- Filter panel for a side wall of a pool robot's debris basket. It must hold back sand of 0.15 mm and let water out.
- Window in the wall, which is flat there: 83.5 mm long at the bottom, 112.5 mm at the top, 99 mm high. From bottom to top its front edge leans 3 mm forward and its rear edge 26 mm backward.
- A bar 5 mm wide crosses the window from bottom to top and backs the panel.
- Frame: moulded PP, 2 mm thick, at least 4.5 mm wide round the window.
- The opposite wall has the mirrored window.
- Flow: about 0.06 m/s, averaged over the window, from inside to outside. The owner hoses it clean.
- Chlorinated water up to 35 °C.
- 60,000 a year.

Woven polyester with 100 micron openings stops the 0.15 mm sand with some margin, and it stands hosing and pool water. The cloth is 0.14 mm thick, because a thick one has too few openings. A plain weave is about two threads thick, so at 0.5 mm the threads would be 0.25 mm and leave only (0.1/0.35)² = 8% of the cloth open; the water would pass the openings at 0.7 m/s, and they would clog sooner. At 0.14 mm, threads of 0.07 mm leave (0.1/0.17)² = 35% open, and the water passes at 0.17 m/s.

Such cloth is thin beside the frame's 2 mm wall, so the panel can lie on the mould's core while the PP flows into the weave along its edge from behind. That holds it all the way round, with no glue or clamp strip for sand to creep past.

The outline is the window grown by 3 mm on every side. This lap is what the plastic grips, and it stays inside the frame, even where that is only 4.5 mm wide. The corners are rounded by the same 3 mm, which a bent steel rule cuts cleanly and which leaves no sharp tip to fold over in the mould.

The panel is flat and alike on both faces. Turned over, it fits the mirrored window, so one die serves both sides. It is cut straight from the roll.

CAD program (build123d, mm):

```python
"""Side mesh."""

import math
from build123d import *

DUCT_Z = (68, 110, 122)  # neck, the basket's seat, top
BASKET_TOP = (246, 98, -98, 41)  # z, half width, front, back
BASKET_BOTTOM = (DUCT_Z[1], 89, -94, 5)
BASKET_CHAMFER = (134, -62)  # clears the hood and the cable: z on the front wall, y on the floor
BASKET_WALL = 2
BASKET_R = 8
MESH_T = 0.14  # two threads of 0.07
MESH_LAP = 3
SKIRT_Z = 236  # the lid's skirt stands in the basket
PUMP_TILT = 15


def basket_row(z, w):
    """The basket's plan at a height, w inside its skin: z, half width, front, back, corner radius."""
    t = (z - BASKET_BOTTOM[0]) / (BASKET_TOP[0] - BASKET_BOTTOM[0])
    _, half, front, back = (a + t * (b - a) for a, b in zip(BASKET_BOTTOM, BASKET_TOP))
    return z, half - w, front + w, back - w / math.cos(math.radians(PUMP_TILT)), BASKET_R - w


def basket_walls():
    """Each wall's inner face as a plane with its normal outward, and the outline of its window there."""
    row = lambda z: basket_row(z, BASKET_WALL)
    top, frame = SKIRT_Z - 5, 9
    corners = {
        "left": [(row(z)[1], row(z)[k] + way * frame, z) for z, k, way in ((BASKET_CHAMFER[0] - 2, 2, 1), (BASKET_CHAMFER[0] - 2, 3, -1), (top, 3, -1), (top, 2, 1))],
        "rear": [(way * (row(z)[1] - frame), row(z)[3], z) for z, way in ((BASKET_BOTTOM[0] + 12, 1), (BASKET_BOTTOM[0] + 12, -1), (top, -1), (top, 1))],
        "front": [(way * (row(z)[1] - frame), row(z)[2], z) for z, way in ((BASKET_CHAMFER[0] + 9, -1), (BASKET_CHAMFER[0] + 9, 1), (top, 1), (top, -1))],
    }
    walls = {}
    for name, points in corners.items():
        a, b, c, _ = points = [Vector(p) for p in points]
        at = Plane(a, (b - a).normalized(), (b - a).cross(c - a).normalized())
        walls[name] = at, [tuple(at.to_local_coords(p))[:2] for p in points]
    return walls


name = "left"

# Polyester mesh of 100 microns as a plain sheet
with BuildPart() as panel:
    with BuildSketch():
        Polygon(*basket_walls()[name][1], align=None)
        offset(amount=MESH_LAP)
    extrude(amount=MESH_T)

result = panel.part
```
